This is the left wall of a robot's lift-off card body. Datum: the hem, halfway between front and back, y back, z up.

The body's outside runs up the front at y = −63.5 to z = 120, slopes back to y = −21.5 at z = 189.5, where the roof lies on top with its outer face at z = 190, and comes down the back at y = 63.5. The front, back and roof are 0.5 mm card with plain edges. They cover this wall's edges and have to be fixed to it.

The body rests on a 2 mm deck whose underside is level with the hem and whose edge is 1 mm inside the wall's outer face. At deck level, wiring starts 8 mm inside that face, and higher up 5 mm; this near the wall, it all lies between y = −30 and y = −12. The wall carries half the body's 0.9 N when standing. When someone lifts the robot by its body, tapes pull on the wall's outer face with 2 N. One a year.

The other panels have plain edges, so this wall brings the joints. I cut it from 0.5 mm card, with a 7 mm glue tab creased in along the front, chest, top and back. One flat blank does it, with no tooling for a single body.

The outline is drawn in 1.5 mm from the body's outside: 0.5 mm for the covering panel and 1 mm for the crease. Each tab stops 2 mm short at both ends and tapers, so neighbours don't collide in the corners.

At the hem I cut a gap 84 mm long and 3 mm high, and fold an 80 mm ledge inward from it. Its underside comes 2 mm above the hem, so it rests on the deck while the card beside it covers the deck's edge. As the body is lifted off or put back, the ledge also passes the wiring higher up, which starts at 5 mm, and that sets its width. A 5.5 mm ledge would end 6.5 mm in from the outer face, short of the wiring at 8 mm, but would meet the higher wiring by 1.5 mm. So I make it 3 mm: it ends 4 mm in, passes that wiring with 1 mm to spare when the body is lifted straight, and still lies 3 mm on the deck.

Lifting pulls the card in its own plane, where 2 N is little.

The part in OpenSCAD (millimetres):

```openscad
// Left side. Lies on its outer face, x toward the back and y up from the hem, with a tab on each edge.

$fn = 96;

DECK_D = 125;
LAMINATE = 2;
CARD = 0.5;
FOLD = 0.5;  // inside radius of a crease
CREASE = FOLD + CARD;  // its outside radius
TAB_W = 7;
TAB_TAPER = 2;
TAB_SHORT = 2;
BODY_PLAY = 0.5;  // round the deck
BODY_D = DECK_D + 2 * (BODY_PLAY + CARD);
FRONT_H = 120;
BODY_H = 190;
ROOF_D = 85;
CHEST_RUN = BODY_D - ROOF_D;
CHEST_RISE = BODY_H - CARD - FRONT_H;
CHEST_LEAN = atan2(CHEST_RUN, CHEST_RISE);
LEDGE_L = 80;  // a tab of each side that rests on the deck, and clears the wiring as the body lifts off
LEDGE_W = 3;
eps = 0.01;

function arc(r, from, to, steps = $fn / 4) =
    [for (i = [0:steps]) let (a = from + (to - from) * i / steps) [r * cos(a), CREASE + r * sin(a)]];

// The section of a flap: x out of the edge, y up from the outer face.
module flap_section(width) {
    polygon(concat(
        [[-eps, 0]],
        arc(CREASE, -90, 0),
        [[CREASE, CREASE + width], [FOLD, CREASE + width]],
        arc(FOLD, 0, -90),
        [[-eps, CARD]]
    ));
}

// A flap creased up from an edge, its ends drawn in by taper.
module flap(length, width, taper = TAB_TAPER) {
    intersection() {
        rotate([90, 0, 0])
            linear_extrude(length + 2 * eps, center = true)
                flap_section(width);
        rotate([90, 0, 90])
            linear_extrude(4 * CREASE, center = true)
                polygon([
                    [-length / 2, -eps],
                    [length / 2, -eps],
                    [length / 2, CREASE],
                    [length / 2 - taper, CREASE + width + eps * width / taper * 0],
                    [taper - length / 2, CREASE + width],
                    [-length / 2, CREASE]
                ]);
    }
}

// A flap on the edge a to b of an anticlockwise outline, short of each end.
module edge_flap(a, b, width, short = 0) {
    d = b - a;
    translate((a + b) / 2)
        rotate(atan2(d[1], d[0]) - 90)
            flap(norm(d) - 2 * short, width);
}

inset = CARD + CREASE;
y = BODY_D / 2 - inset;
top = BODY_H - inset;
seat = LAMINATE + CREASE;
breast = [-y, FRONT_H - inset * tan(CHEST_LEAN / 2)];
neck = [breast[0] + (top - breast[1]) * tan(CHEST_LEAN), top];
edges = [[[y, seat], [y, top]], [[y, top], neck], [neck, breast], [breast, [-y, seat]]];

union() {
    linear_extrude(CARD)
        difference() {
            polygon([[-y, 0], [y, 0], [y, top], neck, breast]);
            square([LEDGE_L + 2 * TAB_SHORT, 2 * seat], center = true);
        }
    for (e = edges)
        edge_flap(e[0], e[1], TAB_W, TAB_SHORT);
    edge_flap([-LEDGE_L / 2, seat], [LEDGE_L / 2, seat], LEDGE_W);
}
```
